- Carries a spur wheel in a robot's gearbox and passes its torque, at most 20 N m, to a splined shaft at up to 3,830 rpm.
- Positions run forward from the rear face of the rear bearing.
- Rear ball bearing 30 × 47 × 9: 0 to 9 mm.
- Wheel, 14 wide, bore 32 with a 5 mm keyway: 11 to 25. It goes on from the rear.
- Front ball bearing 25 × 42 × 9: 33 to 42.
- Lip seal 25 × 35 × 7: 43 to 50. Its carrier may turn the other way, so the lip slides at 7.2 m/s.
- Shaft: 15 mm involute spline, module 1, 13 teeth, 25° pressure angle. It enters from the front and ends at 21.
- A 22 × 7 mm cap closes the rear. Oil outside must not reach the shaft.
- 300 a year.

Everything here turns about one axis, so the hub is turned from 42CrMo4, broached, and ground on its seats. The steel also hardens locally, which the fast seal lip needs: its track is induction hardened before grinding.

The outside steps up from the rear, 30, 32, then 38 mm. The wheel therefore slides over the rear journal, is shrunk onto its seat and stops against the collar. A 12 mm key backs up the shrink fit: 20 N m at 16 mm radius is 1,250 N.

Ahead of the collar a 30 mm shoulder locates the front bearing. One 25 mm journal then serves both bearing and seal. The hub enters the seal front end first, and the lip needs an end of 22.5 mm to slip on unhurt; a chamfer 0.5 mm deep would leave 24 mm. So the chamfer is 1.25 mm deep, over a length of 2.7 mm. It begins at 49.3, under the seal's front edge but ahead of the lip, which faces the oil at the rear.

The spline is broached right through, the simplest cut, and the shaft engages 31 mm of it. A 22 mm counterbore at the rear takes the cap. About 5.5 mm of metal remains between key seat and spline.

The part in build123d (millimetres):

```python
"""A6 hub. z runs forward along its axis; the rear face of the rear bearing, the brief's zero, lies at z = -181."""

import math
from build123d import *

SLIP, SNUG, TIGHT = 0.04, 0.02, 0.04  # the clearance at the spline's tips; four times that of a screwed wheel on its hub; twice the interference of the shrunk wheel
JOURNAL_FIT = 0.007
STEEL_FIT = 0.005


def polar(radius, angle, centre=(0, 0)):
    return centre[0] + radius * math.cos(math.radians(angle)), centre[1] + radius * math.sin(math.radians(angle))


def circle_of(count, diameter, first=0, centre=(0, 0)):
    return [polar(diameter / 2, first + 360 * k / count, centre) for k in range(count)]


def spot(at, out, along=None):
    """A place on a surface: z points out of it, x runs along."""
    return Plane(origin=at, x_dir=along, z_dir=out).location


def level(axis, height):
    """The sketch plane across an axis: (y, z) across X, (x, z) across Y, (x, y) across Z."""
    return {"X": Plane.YZ.offset(height), "Y": Plane.XZ.offset(-height), "Z": Plane.XY.offset(height)}[axis]


ARM_REAR = -172
BULKHEAD = (-98, -72)
FACE_WIDTH = 14
SPURS = {"A4": dict(pinion=24, wheel=81, angle=-51, x=-132), "A5": dict(pinion=24, wheel=81, angle=-129, x=-148),
         "A6": dict(pinion=33, wheel=49, angle=90, x=-170)}
HUBS = {"A4": dict(bearings=[((60, 85, 13), x) for x in (BULKHEAD[0], -62)], seal=(60, 75, 8), carries="A5", seat=80, flange=1),
        "A5": dict(bearings=[((45, 68, 12), SPURS["A4"]["x"]), ((40, 52, 7), -93)], seal=(40, 52, 7), carries="A6", seat=55, flange=-1),
        "A6": dict(bearings=[((25, 42, 9), SPURS["A5"]["x"])], seal=(25, 35, 7), seat=32)}
HUB_FLANGE = 15
HUB_FLANGE_THICK = 6
FLANGED = ("A4", "A5")
WHEEL_SCREWS, WHEEL_PINS = ({axis: circle_of(count, HUBS[axis]["seat"] + 17, first) for axis in FLANGED} for count, first in ((6, 0), (2, 90)))
PLATE_BEARING = (30, 47, 9)
PLATE_BEARING_AT = ARM_REAR - PLATE_BEARING[2]
SHAFTS = {"A4": dict(d=45, bore=36, start=-70, end=843, splines=(32, 18)),
          "A5": dict(d=30, bore=20, start=-104, end=766, splines=(32, 16)), "A5 spindle": dict(d=30, bore=20, start=770, end=1164, splines=(16, 20)),
          "A6": dict(d=15, bore=0, start=-160, end=733, splines=(36, 22)), "A6 spindle": dict(d=15, bore=0, start=734, end=1185, splines=(22,))}
SPLINE_PRESSURE = 25
HUB_CAP = (22, 7)
SEAL_LEAD = (1.25, 2.7)  # depth and length of the front chamfer, over which the seal's lip slips on
KEY_WIDTH = 5
GEAR_KEY = 12
KEY_SUNK = 3


def seal_at(axis):
    (_, _, width), x = HUBS[axis]["bearings"][-1]
    return x + width + 1


def hub_end(axis):
    return seal_at(axis) + HUBS[axis]["seal"][2] + 2


CUT = Mode.SUBTRACT
WAYS = {"X": (1, 0, 0), "Y": (0, 1, 0), "Z": (0, 0, 1)}


def outline(points):
    """A polygon; a third number rounds that corner."""
    flat = [p[:2] for p in points]
    area = sum(a[0] * b[1] - a[1] * b[0] for a, b in zip(flat, flat[1:] + flat[:1]))
    with BuildSketch() as sketch:
        Polygon(*(flat if area > 0 else flat[::-1]), align=None)
        for u, v, radius in (p for p in points if len(p) == 3):
            fillet(sketch.vertices().sort_by_distance((u, v, 0))[0], radius)
    return sketch.sketch


def slab(axis, sketch, start, end, mode=Mode.ADD):
    extrude(level(axis, min(start, end)) * sketch, abs(end - start), dir=WAYS[axis], mode=mode)


def spin(axis, profile, at=(0, 0), mode=Mode.ADD):
    """Revolves (radius, height) points about an axis through at."""
    origin = level(axis, 0).from_local_coords(at)
    out = Vector({"X": (0, 0.6, -0.8), "Y": (-0.6, 0, -0.8), "Z": (-0.8, -0.6, 0)}[axis])
    revolve(Plane(origin, out, out.cross(Vector(WAYS[axis]))) * outline(profile), Axis(origin, WAYS[axis]), mode=mode)


def stud_holes(places, diameter, depth):
    with Locations(*[place * Pos(0, 0, -depth) for place in places]):
        Cylinder(diameter / 2, depth + 2, align=(Align.CENTER, Align.CENTER, Align.MIN), mode=CUT)


def keyseat(diameter, at, length):
    with BuildSketch() as slot:
        with Locations((0, at)):
            SlotOverall(length, KEY_WIDTH, rotation=90)
    slab("X", slot.sketch, diameter / 2 - KEY_SUNK, diameter, CUT)


def gap_angle(radius, teeth, module, backlash, pressure):
    """Half the angle of the gap between two involute teeth, at a radius."""
    pitch_radius, pressure = module * teeth / 2, math.radians(pressure)
    roll = math.acos(min(pitch_radius * math.cos(pressure) / radius, 1))
    return math.degrees((math.pi * module / 2 + backlash) / (2 * pitch_radius) + math.tan(roll) - roll - math.tan(pressure) + pressure)


def spline_broach(diameter, fit):
    """The outline of a splined bore, which centres its shaft on the tips of the teeth; fit is the clearance there."""
    teeth = diameter - 2
    flank = [(r, 180 / teeth - gap_angle(r, teeth, 1, -0.03, SPLINE_PRESSURE)) for r in (teeth / 2 - 0.5, teeth / 2 + 0.2, (diameter + fit) / 2)]
    return [polar(r, 360 * k / teeth + side * half) for k in range(teeth) for side in (-1, 1) for r, half in flank[::-side]]


def splined_bore(diameter, start, end, fit=SLIP):
    slab("Z", outline(spline_broach(diameter, fit)), start, end, CUT)


def stepped(start, steps):
    """The corners of a row of cylinders, each given by its diameter and its end."""
    return [(diameter / 2, z) for (diameter, end), begin in zip(steps, [start, *(z for _, z in steps)]) for z in (begin, end)]


def hub_steps(axis):
    """A hub's rear end, and its cylinders outside and inside. Behind its spline it holds the bearings and seal of the next; the last is shut by a cap."""
    hub, x, end = HUBS[axis], SPURS[axis]["x"], hub_end(axis)
    ((first, *_), shoulder), ((last, *_), step) = hub["bearings"][0], hub["bearings"][-1]
    front, pilot, flange = x + FACE_WIDTH, hub["seat"] - SNUG / 4, hub["seat"] + 2 * HUB_FLANGE
    start, *outside = {"A4": [x, (pilot, front), (flange, front + HUB_FLANGE_THICK)], "A5": [x - HUB_FLANGE_THICK, (flange, x), (pilot, front)],
                       "A6": [PLATE_BEARING_AT, (PLATE_BEARING[0] + JOURNAL_FIT, ARM_REAR), (hub["seat"] + TIGHT / 2, front), (hub["seat"] + 6, front + 3)]}[axis]
    outside += [(first + 5, shoulder), *[(first + JOURNAL_FIT, step)] * (first != last), (last + JOURNAL_FIT, end)]
    inside = [(HUB_CAP[0], start + HUB_CAP[1])]
    if inner := hub.get("carries"):
        ((_, bearing, width), at), *second = HUBS[inner]["bearings"]
        seal = HUBS[inner]["seal"][1]
        inside = [(bearing - STEEL_FIT, at + width), *[(seal + 4, at - 1) for _, at in second], (seal - STEEL_FIT * len(second), hub_end(inner) - 2), (seal - 4, hub_end(inner) + 3)]
    return start, outside, [*inside, (SHAFTS[axis]["d"] - 3, end)]


def hub_profile(axis):
    start, outside, inside = hub_steps(axis)
    (*rim, (journal, end)), ((mouth, _), *bores) = stepped(start, outside), stepped(start, inside)
    return [(mouth + 0.5, start), *rim, (journal, end - SEAL_LEAD[1]), (journal - SEAL_LEAD[0], end), *bores[::-1], (mouth, start + 0.5)]


def flange_face(axis):
    """Where a wheel lies on its hub's flange; z points into the wheel."""
    return on("-Z", SPURS[axis]["x"] + FACE_WIDTH) if HUBS[axis]["flange"] > 0 else on("+Z", SPURS[axis]["x"])


WHEEL_KEY = SPURS["A6"]["x"] + GEAR_KEY / 2


def on(way, height, at=(0, 0)):
    """A place on a sketch plane, its z along way."""
    plane = level(way[1], height)
    return spot(plane.from_local_coords(at), Vector(WAYS[way[1]]) * (1 if way[0] == "+" else -1), plane.x_dir)


def heads(frame, points, height=0):
    return [frame * Pos(u, v, height) for u, v in points]


axis = "A6"

profile = hub_profile(axis)
with BuildPart() as part:
    spin("Z", profile)
    splined_bore(SHAFTS[axis]["d"], profile[0][1], hub_end(axis))
    if axis in FLANGED:
        stud_holes(heads(flange_face(axis), WHEEL_SCREWS[axis] + WHEEL_PINS[axis]), 5, HUB_FLANGE_THICK)
    else:
        keyseat(HUBS[axis]["seat"], WHEEL_KEY, GEAR_KEY)

result = part.part
```
